If an end switch fails, the nut of an electric push rod must be halted before it runs off its turning screw, at up to 5.7 kN until a clutch slips. The stop sits on the screw's front end, which has a spigot 13.96 mm across and 2 long and an M8 thread; the nut arrives from behind with a flat ring face from 18 to 26 mm diameter. In front, the stop also carries a plastic guide ring, 13 mm bore, 23.6 outside and 12 long, which must stay free to turn and is kept on by a 16 mm washer under the M8 screw's head. Everything moves inside a greased rod of 24 mm bore. One per unit makes 400 a year.

The nut pushes the stop away from the screw, so the force passes through a flange into a sleeve and on to the M8 screw's head. Flange and sleeve are one C45 turning.

The flange is 23 across, which leaves 0.5 mm a side in the rod, and 5 thick. It meets the nut on a ring from 18 to 22.4, about 140 mm²: 41 MPa. Behind the 2 mm recess that centres it on the spigot, 3 mm remains; the shear there is 5,700 / (π × 12.9 × 3) = 47 MPa.

The sleeve is 12.9 across, 0.1 under the guide ring's bore, and 12.2 long, 0.2 more than the ring. The washer therefore clamps the sleeve and leaves the ring free. With an 8.5 mm hole the sleeve has 74 mm², or 77 MPa at 5.7 kN.

The part in OpenSCAD (millimetres):

```openscad
// Tip stop.

$fn = 96;

LEAD_IN = 0.5;  // chamfer of bores and spigots
CLEAR = [[3, 3.4], [4, 4.5], [5, 5.5], [6, 6.6], [8, 8.5], [12, 13]];  // clearance holes
STOP_D = 23;
STOP_T = 5;
STOP_SLEEVE = 13;
STOP_PILOT = 14;
STOP_RECESS = 2;
GUIDE_L = 12;
END_SCREW = 8;

STOP_L = STOP_T + GUIDE_L + 0.2;

module stop() {
    flange_r = STOP_D / 2;
    sleeve_r = (STOP_SLEEVE - 0.1) / 2;
    pilot_r = STOP_PILOT / 2;
    bore_r = lookup(END_SCREW, CLEAR) / 2;

    rotate_extrude()
        polygon([
            [pilot_r, LEAD_IN],
            [pilot_r + LEAD_IN, 0],
            [flange_r - 0.3, 0],
            [flange_r, 0.3],
            [flange_r, STOP_T - 0.3],
            [flange_r - 0.3, STOP_T],
            [sleeve_r, STOP_T],
            [sleeve_r, STOP_L - 0.3],
            [sleeve_r - 0.3, STOP_L],
            [bore_r, STOP_L],
            [bore_r, STOP_RECESS],
            [pilot_r, STOP_RECESS]
        ]);
}

stop();
```
